A shelf must shield the controls from the RF room above. Axes: x from output side, y from front, z from underside.

Walls: x = 5 and 173 (M4 screws at z = 162, y = 75, 185, 295, 405); front, y = 2 (M3 at x = 98, z = 162), with side flanges inwards to x = 7 and 171 as far as y = 18; rear, y = 415 (M3 at x = 59, 119, z = 162).

On top, at z = 171: rod post, M4 at (44, 100); sensor cover, M3 at (28, 73), (88, 73).

Below: cable bars, M3 at x = 31, 147, y = 259.5, 400.5; two switches, M2 pairs 9.5 mm apart, centred at (75, 18.7) along x and (139.3, 55) along y, each adjustable 3 mm across its pair. The lid's striker enters at y = 59 to 61, up to z = 158; its foot lies against the lid, x = 171 to 173, y = 59 to 132, up to z = 154.

Cables need 25 mm holes at (80, 45), (126, 272). Fan air passes the coil forwards to y = 193, then sinks through. 300 a year.

The shelf is one sheet of 2 mm aluminium 5052-H32, laser-cut and bent, so the shield has no seams of its own. A conversion coat keeps its joints to the walls conductive.

Flanges 16 mm deep turn down at both sides and at the rear, and hold clinched nuts for the walls' screws. The side flanges start at y = 20, behind the front wall's own flanges. Ahead of that the sheet narrows to 160 mm and passes between them. A 20 mm tab turns down to meet the front wall's single screw.

The vent is 36 slots of 36 x 5 mm, centred at y = 165. The air therefore passes nearly the whole coil before it sinks, and the shield keeps metal between the slots.

Each switch has two slots that allow 3 mm of setting. A notch 16 mm wide in the lid-side flange rises to z = 163, which leaves the striker 5 mm above and 7 mm on each side.

The model, in FreeCAD:

```python
"""Shelf. The origin is on its top face, at x = 89, y = 0, z = 171 in the product."""

import FreeCAD as App
import Part
from FreeCAD import Vector

EAST, WEST, AFT, FORE, UP = Vector(1, 0, 0), Vector(-1, 0, 0), Vector(0, 1, 0), Vector(0, -1, 0), Vector(0, 0, 1)
SETTING = 3
W = 175
T, THIN, PLATE_T = 2, 1.5, 5
INSIDE = W - T - PLATE_T
MID = PLATE_T + INSIDE / 2
FLANGE, EDGE = 18, 9
ROW_Y = (75, 185, 295, 405)
SHELF_FLANGE, SHELF_TAB, SHELF_TAB_X = 16, 20, 98
WALL_Y = 415
VENT_SLOT, VENT_GRID = (36, 5), (40, 8, 3, 12)
CLEAR = {2: 2.4, 2.5: 2.9, 3: 3.4, 4: 4.5, 5: 5.5, 6: 6.6}
NUT_HOLE = 5.4
SMALL_NUT_HOLE = 4.2
GROMMET_D = 25
PIN_D = 4
PIN_L = 12
INPUT_X = 44
CAN_X = 58
CAN_Y = 66
CAN_FOOT = 14
LONG_BAR = 141
STRIKER_Y = (59, 132)
STRIKER_REACH = 25
STRIKER_NOTCH = 16
SWITCH_PITCH = 9.5
LEVER_AT = 6
LEVER_TOP = 8.7

HOOD_PIN_X = 79
FEED_POST = (INPUT_X, 100)
SHELF_VENT = (MID, 165)
SWITCHES = [(HOOD_PIN_X + PIN_D / 2 - LEVER_AT, PIN_L - T + LEVER_TOP),
            (W - T - STRIKER_REACH - LEVER_TOP, STRIKER_Y[0] + T - LEVER_AT)]
TRUNK_X = (31, 147)
SHELF_GROMMETS = [(80, 45), (126, 272)]
SHELF_BAR_SCREWS = [(x, 330 + dy) for x in TRUNK_X for dy in (-LONG_BAR / 2, LONG_BAR / 2)]
CAN_SCREWS = [(CAN_X + dx, CAN_Y + CAN_FOOT / 2) for dx in (-30, 30)]


def on_top(points):
    """Points on the top face, from x and y in the product."""
    return [Vector(x - MID, y, 0) for x, y in points]


def drill(points, way, d):
    """Holes through one sheet, from points on its outer face."""
    return [Part.makeCylinder(d / 2, 3 * T, p - way * (2 * T), way) for p in points]


def slot(point, separation, d, turn=0):
    """Upright slot cutter through the top sheet."""
    h, r, z = separation / 2, d / 2, -2 * T
    outline = Part.Wire([
        Part.LineSegment(Vector(-h, r, z), Vector(h, r, z)).toShape(),
        Part.Arc(Vector(h, r, z), Vector(h + r, 0, z), Vector(h, -r, z)).toShape(),
        Part.LineSegment(Vector(h, -r, z), Vector(-h, -r, z)).toShape(),
        Part.Arc(Vector(-h, -r, z), Vector(-h - r, 0, z), Vector(-h, r, z)).toShape(),
    ])
    cutter = Part.Face(outline).extrude(UP * (3 * T))
    cutter.rotate(Vector(0, 0, 0), UP, turn)
    cutter.translate(point)
    return cutter


def rounded_box(size, corner, way, r):
    """Box with the edges along the given way rounded."""
    box = Part.makeBox(*size, corner)
    edges = [e for e in box.Edges
             if (e.Vertexes[1].Point - e.Vertexes[0].Point).cross(way).Length < 1e-6]
    return box.makeFillet(r, edges)


def folded(outside, inside, run, t=T):
    """Sheet between two lines, bent at an inside radius of one thickness."""
    sheet = Part.Face(Part.makePolygon(outside + inside[::-1] + outside[:1])).extrude(run)
    for corners, r in ((outside[1:-1], 2 * t), (inside[1:-1], t)):
        middles = [p + run * 0.5 for p in corners]
        bends = [e for e in sheet.Edges
                 if any((e.CenterOfMass - m).Length < 0.01 for m in middles)]
        sheet = sheet.makeFillet(r, bends)
    return sheet


first, last = FLANGE + T, WALL_Y - 2 * T
side = INSIDE / 2
channel = folded(
    [Vector(-side, first, -SHELF_FLANGE), Vector(-side, first, 0),
     Vector(side, first, 0), Vector(side, first, -SHELF_FLANGE)],
    [Vector(-side + T, first, -SHELF_FLANGE), Vector(-side + T, first, -T),
     Vector(side - T, first, -T), Vector(side - T, first, -SHELF_FLANGE)],
    AFT * (last - first))

x = -side + 2 * T
rear = folded(
    [Vector(x, T + 0.5, 0), Vector(x, WALL_Y, 0), Vector(x, WALL_Y, -SHELF_FLANGE)],
    [Vector(x, T + 0.5, -T), Vector(x, WALL_Y - T, -T), Vector(x, WALL_Y - T, -SHELF_FLANGE)],
    EAST * (INSIDE - 4 * T))
shelf = channel.fuse(rear).removeSplitter()

tab_x = SHELF_TAB_X - MID
relief = rounded_box((SHELF_TAB + 2 * T, 8 * T, 3 * T),
                     Vector(tab_x - SHELF_TAB / 2 - T, -4 * T, -2 * T), UP, 1)  # bend relief
shelf = shelf.cut(relief)

x = tab_x - SHELF_TAB / 2
tab = folded(
    [Vector(x, T, -SHELF_FLANGE), Vector(x, T, 0), Vector(x, first, 0)],
    [Vector(x, 2 * T, -SHELF_FLANGE), Vector(x, 2 * T, -T), Vector(x, first, -T)],
    EAST * SHELF_TAB)
shelf = shelf.fuse(tab).removeSplitter()

cutters = []
dx, dy, nx, ny = VENT_GRID
for vent in on_top([SHELF_VENT]):
    for i in range(nx):
        for j in range(ny):
            place = vent + Vector((i - (nx - 1) / 2) * dx, (j - (ny - 1) / 2) * dy, 0)
            cutters.append(slot(place, VENT_SLOT[0] - VENT_SLOT[1], VENT_SLOT[1]))

cutters.append(rounded_box(
    (4 * T, STRIKER_NOTCH, STRIKER_NOTCH),
    Vector(side - 2 * T, STRIKER_Y[0] + T / 2 - STRIKER_NOTCH / 2, -SHELF_FLANGE - STRIKER_NOTCH / 2),
    EAST, 2))  # lets the lid striker pass

cutters += drill([Vector(side, y, -EDGE) for y in ROW_Y], EAST, NUT_HOLE)
cutters += drill([Vector(-side, y, -EDGE) for y in ROW_Y], WEST, NUT_HOLE)
cutters += drill([Vector(tab_x, T, -EDGE)], FORE, SMALL_NUT_HOLE)
cutters += drill([Vector(x, WALL_Y, -EDGE) for x in (-30, 30)], AFT, SMALL_NUT_HOLE)
cutters += drill(on_top(CAN_SCREWS), UP, SMALL_NUT_HOLE)
cutters += drill(on_top(SHELF_BAR_SCREWS), UP, CLEAR[3])

# each switch is set 0.4 past its click
for switch, along, turn in zip(on_top(SWITCHES), (EAST, AFT), (90, 0)):
    for offset in (-SWITCH_PITCH / 2, SWITCH_PITCH / 2):
        cutters.append(slot(switch + along * offset, SETTING, CLEAR[2], turn))

cutters += drill(on_top([FEED_POST]), UP, CLEAR[4])
cutters += drill(on_top(SHELF_GROMMETS), UP, GROMMET_D)

result = shelf.cut(cutters).removeSplitter()
Part.show(result)
```
